The large wheels of our robot kit are 110 mm across the tread, and the child builds each one from four identical quarters. Design that quarter.

Quarters must join to each other firmly by hand, without tools or loose pieces, and come apart again. Spokes lie against the inboard face. Each is fixed at the middle of a quarter, 51 mm from the wheel's centre, by a pin that suits a 3.5 mm round hole and reaches 6 mm past the spoke. A wheel has three spokes, so one quarter is held by its neighbours only. More 3.5 mm holes are useful for other models.

The wheel carries 0.6 N and drives with up to 6 N mm, on smooth floors and dry paths. The tread must run smoothly past the joints. We need 1.6 million quarters a year.

Four identical pieces can only close into a ring if each has one end of each kind. I split the 5.5 mm width at 2 mm. The inboard layer is shifted 5 degrees one way and the outboard layer 5 degrees the other, so neighbours overlap by 10 degrees, or 9 mm at the holes. A peg on one lap, 3.3 mm long, enters a hole in the next. It draws straight out of the mould, so its tight band sits at its root.

Moulded ABS does for the tread: 6 / 55 = 0.11 N of drive needs little grip.

Five holes of 3.5 mm lie on the 51 mm radius, the middle one for the spoke. Pockets between them, from the inboard side, leave 1.2 mm of face and save plastic. There are coarse teeth along the inner edge. The mould parts on the plane of the laps, and the gate is on the inner edge of one, so no stub stands on the tread.

CAD program (build123d, mm):

```python
"""Ring segment. A quarter of the ring, its middle hole on X. One end laps over the next segment, the other under it."""

from math import cos, degrees, radians, sin
from build123d import *

hole_d = 3.5
crush, crush_band, crush_ramp = 0.1, 0.7, 0.3  # the band's corners are this much wider than the hole; its length and ramps
slip = 0.05  # play of what is only located
lead_in = 0.4
play = 0.2  # running clearance
draft_angle = 1
thin_wall = 1.2
ring_r = 55
ring_width = 5.5
ring_lap_z = 2
ring_hole_r, ring_hole_angles, ring_lap = 51, (-36, -15.6, 0, 15.6, 36), 5
ring_flange_r, ring_tip_r, ring_root_r, ring_teeth = 42.7, 43.5, 46.6, 36
ring_gap = (3.2, 5.2)  # width between two teeth, at the root and at the tips
ring_pocket_r, ring_groove_r, ring_groove_depth, ring_boss_width = (47.9, 53.8), (43.8, 46.9), 0.8, 5.6
tooth_core = (44.9, 2.2)  # radius of its tip, width of its base


def polar(r, angle):
    return (r * cos(radians(angle)), r * sin(radians(angle)))


def level(z):
    return Plane.XY.offset(z)


def drafted(amount, angle=draft_angle, mode=Mode.ADD):
    """Extrudes the open sketch along Z, its sides leaning in by the mould's draft."""
    bodies = []
    for prism in extrude(amount=abs(amount), dir=(0, 0, amount), mode=Mode.PRIVATE).solids():
        box = prism.bounding_box()
        root = Plane((0, 0, box.min.Z if amount > 0 else box.max.Z), z_dir=(0, 0, amount))
        bodies.append(prism.draft([f for f in prism.faces() if abs(f.normal_at().Z) < 0.5], root, angle))
    add(bodies, mode=mode)


def turned(outline, arc=360):
    """A solid of revolution about Z through the (radius, z) corners."""
    return Solid.revolve(Face(Wire.make_polygon([(r, 0, z) for r, z in outline])), arc, Axis.Z)


def peg_holes(points, mouth, end, d=hole_d, through=True, lead=lead_in):
    """Holes along Z, with a lead-in at the mouth and, if they go through, at the other end."""
    r, step = d / 2, lead if end > mouth else -lead
    far = [(r, end - step), (r + lead, end)] if through else [(r, end)]
    with Locations(*points):
        add(turned([(0, mouth), (r + lead, mouth), (r, mouth + step), *far, (0, end)]), mode=Mode.SUBTRACT)


def root_band(mouth=0):
    """The band of a peg that is drawn along its axis: it runs from the root into a hole that opens that far from it."""
    return (0, mouth + lead_in + crush_band)


def pegs(points, root, tip, *bands, hole=hole_d, corners=6, lead=lead_in):
    """Pegs along Z that slip in a round hole; only the corners of their bands crush."""
    length, loose, tight = abs(tip - root), hole - slip, hole + crush
    across = {0: loose, length - lead: loose, length: loose - 2 * lead}
    for start, end in bands:
        across |= {max(start - crush_ramp, 0): loose, start: tight, end: tight, end + crush_ramp: loose}
    sections = [Wire.make_polygon([(*polar(across[along] / 2, 360 * k / corners), root + (tip - root) * along / length) for k in range(corners)]) for along in sorted(across)]
    return [Pos(*point) * Solid.make_loft(sections, ruled=True) for point in points]


def sector(r0, r1, a0, a1):
    """The face between two radii and two angles."""
    with BuildSketch() as face:
        with BuildLine():
            outer = CenterArc((0, 0), r1, a0, a1 - a0)
            inner = CenterArc((0, 0), r0, a0, a1 - a0)
            Line(inner @ 0, outer @ 0)
            Line(inner @ 1, outer @ 1)
        make_face()
    return face.sketch


seam = 0.05  # degrees left open at each end
outboard = ring_width - ring_lap_z
pitch = 360 / ring_teeth
gaps = [pitch * k for k in range(-5, 5)]
with BuildPart() as segment:
    with BuildSketch(level(ring_lap_z)):
        add(sector(ring_flange_r, ring_r, -45 + ring_lap + seam, 45 + ring_lap - seam))
    drafted(-ring_lap_z)
    with BuildSketch(level(ring_lap_z)):
        add(sector(ring_tip_r, ring_r, -45 - ring_lap + seam, 45 - ring_lap - seam))
        with Locations(*[Rot(0, 0, a) for a in gaps]):
            root, tip = ring_gap[0] / 2, ring_gap[1] / 2
            Polygon((ring_root_r, -root), (ring_root_r, root), (ring_flange_r, tip), (ring_flange_r, -tip), align=None, mode=Mode.SUBTRACT)
    drafted(outboard)
    # inboard coring: pockets between the holes, a groove, and a core in each tooth but the one on the lap
    boss = degrees(ring_boss_width / 2 / ring_hole_r)
    with BuildSketch():
        for a0, a1 in zip(ring_hole_angles, ring_hole_angles[1:]):
            add(sector(*ring_pocket_r, a0 + boss, a1 - boss))
    drafted(ring_width - thin_wall, mode=Mode.SUBTRACT)
    with BuildSketch():
        add(sector(*ring_groove_r, -45 + ring_lap + 1.5, 45 + ring_lap - 1.5))
        add(sector(*ring_pocket_r, ring_hole_angles[-1] + boss, 45 + ring_lap - 1.3))
    drafted(ring_groove_depth, mode=Mode.SUBTRACT)
    with BuildSketch(level(ring_groove_depth)):
        with Locations(*[Rot(0, 0, a + pitch / 2) for a in gaps[1:-1]]):
            Polygon((tooth_core[0], -0.3), (ring_groove_r[1] - 0.1, -tooth_core[1] / 2), (ring_groove_r[1] - 0.1, tooth_core[1] / 2), (tooth_core[0], 0.3), align=None)
    drafted(ring_width - thin_wall - ring_groove_depth, mode=Mode.SUBTRACT)
    peg_holes([polar(ring_hole_r, a) for a in ring_hole_angles], 0, ring_width)
    peg_holes([polar(ring_hole_r, -45)], ring_lap_z, ring_width, lead=0.3)
    add(pegs([polar(ring_hole_r, 45)], ring_lap_z, ring_width - play, root_band()))

result = segment.part
```
